This pin joins a drive axle to its vehicle and lets the axle rock by up to 7° each way. All positions run along it from its rear end.

- Rear bush: 30 mm bore, from 4 to 28 mm.
- Housing: 30 mm bore, from 30.2 to 136 mm. The pin stays fixed in it; an M8 set screw comes in from the side at 68 mm.
- Front bush: 30 mm bore, from 138.2 to 162.2 mm; its lug ends at 166.2 mm.
- Both bushes are PTFE-lined and run dry.
- It goes in from the rear. It may seize in service, and then has to be drawn out at the front, once the steering gearmotor is off: that stands 18 mm ahead of the front lug.
- Worst load: 13 kN across the rear bush.
- Splashed by wet floors; 300 a year.

Bending at the housing's rear face is the load to check. From the bush's middle to that face is 14.2 mm, so 13,000 × 14.2 / 2,650 mm³ gives 70 MPa, which is low for 42CrMo4. The surface matters more: PTFE bushes want a hard, smooth partner that does not rust. The pin is turned on a centre, induction-hardened, ground to 29.93 mm and chemically nickel-plated 0.02 mm thick, which brings it to 29.97 mm.

It is 166.2 mm long, flush with the front lug. A flat 12 mm long and 1.5 mm deep, 68 mm from the rear end, takes the set screw. It stops the pin from turning or creeping out, and keeps the screw's burr below the diameter.

The front end leads on assembly and has a 1 mm chamfer. It also carries an M12 thread, 20 mm deep, for a puller.

CAD program (CadQuery, mm):

```python
"""Pivot pin."""

import cadquery as cq

LEAD = 0.5  # chamfer on the rear end
SLIP = 0.03  # the pin under its bores
PITCH = {3: 0.5, 4: 0.7, 5: 0.8, 6: 1, 8: 1.25, 10: 1, 12: 1.75}
CORE = {3: 2.5, 4: 3.3, 5: 4.2, 6: 5, 8: 6.8, 10: 9, 12: 10.2}
PIN_D, PIN_FLAT, PIN_FLAT_L = 30, 1.5, 12
PULLER_D, PULLER_DEPTH = 12, 20  # in the pin's front end, by which it is drawn once the gearmotor is off
LUG_T = 28
BUSH_T = 2
BUSH_END_PLAY = 0.2
BUSH_GAP = BUSH_T + BUSH_END_PLAY
HOUSING_X = (-72, 64)
FRONT_LUG_X = HOUSING_X[1] + BUSH_GAP
LOCK_X = sum(HOUSING_X) / 2

PIN_L, PIN_R = FRONT_LUG_X + LUG_T - HOUSING_X[0], (PIN_D - SLIP) / 2
PIN_FLAT_AT = LOCK_X - HOUSING_X[0]

pin = (
    cq.Workplane("XY")
    .circle(PIN_R)
    .extrude(PIN_L)
    .faces("<Z").edges().chamfer(LEAD)
    .faces(">Z").edges().chamfer(1)
)

# for the set screw
flat = cq.Workplane("XY", origin=(0, PIN_FLAT - PIN_D, PIN_FLAT_AT)).box(PIN_D, PIN_D, PIN_FLAT_L)
pin = pin.cut(flat)

# A blind thread, drilled two pitches deeper.
pin = (
    pin.faces(">Z")
    .workplane(origin=(0, 0, PIN_L))
    .cboreHole(CORE[PULLER_D], PULLER_D, PULLER_DEPTH, depth=PULLER_DEPTH + 2 * PITCH[PULLER_D])
)

result = pin
```
